A 38 kg spraying drone lands on two skids of 20 mm aluminium tube, and each tube end needs a soft foot that also closes it. From the tube's end, 163 mm are free before the first fitting; the fittings reach 12.8 mm from the tube's axis and shouldn't touch flat ground. Four feet share the weight, about 93 N each at rest and more in a hard landing, on stones, concrete and wet soil with pesticide and fertiliser. They must stay on when the drone is dragged, yet be replaceable by hand. Production takes 12,000 a year.

Landing shocks and wet chemicals point to EPDM, pressed over a core. The foot is 42 mm across, so without load the tube's axis stands 21 mm above the ground and the fittings clear it by 8.2 mm. A hard landing takes most of that. Even if the fitting holds the tube (1 mm wall) quite stiffly, 93 N at 148 mm from it bends the tube by 93 × 148³ / (3 × 69,000 × 2,700) = 0.5 mm. Three times that load bends it by 1.6 mm. As the legs give too, the bending can reach three times as much, 4.8 mm. The 11 mm of rubber under the tube give about 2.2 mm more, which leaves 1.2 mm. A foot 30 mm across would clear the ground by only 2.2 mm without load. Its thinner rubber would give about 1 mm, so even on stiff legs the fittings would strike the ground, as 1.6 + 1 = 2.6 mm. A foot of 40 mm would leave only 0.4 mm.

The bore is 19.2 mm on a 20 mm tube. This 0.8 mm of stretch over 53 mm of length holds the foot without glue, and it can still be twisted off. The mouth widens by 0.7 mm a side over its last millimetre, so that it starts easily. The closed end is 5 mm thick and keeps the tube's edge from cutting through, and its rim is rounded to 6 mm. Toward the mouth the outside tapers over 24 mm, which leaves a step of only 1.8 mm to catch when the drone is dragged. The taper rises at 21°; over 12 mm it would rise at 37°, and stones could push the foot off.

The part in build123d (millimetres):

```python
"""Skid cushion. The skid's end lies at z = 0."""

from build123d import *

RUBBER_GRIP = 0.8  # by which rubber pieces are tight on their diameter
LEG_D = 20
CUSHION_D, CUSHION_L, CUSHION_END = 42, 58, 5  # the diameter keeps the skid's fittings off the ground in a hard landing

r, bore, mouth = CUSHION_D / 2, (LEG_D - RUBBER_GRIP) / 2, CUSHION_END - CUSHION_L
with BuildPart() as cushion:
    with BuildSketch(Plane.XZ) as section:
        Polygon((0, 0), (bore, 0), (bore, mouth + 1), (bore + 0.7, mouth), (bore + 2.2, mouth), (r, mouth + 24),
                (r, CUSHION_END), (0, CUSHION_END), align=None)
        fillet(section.vertices().group_by(Axis.X)[-1], 6)
    revolve()

result = cushion.part
```
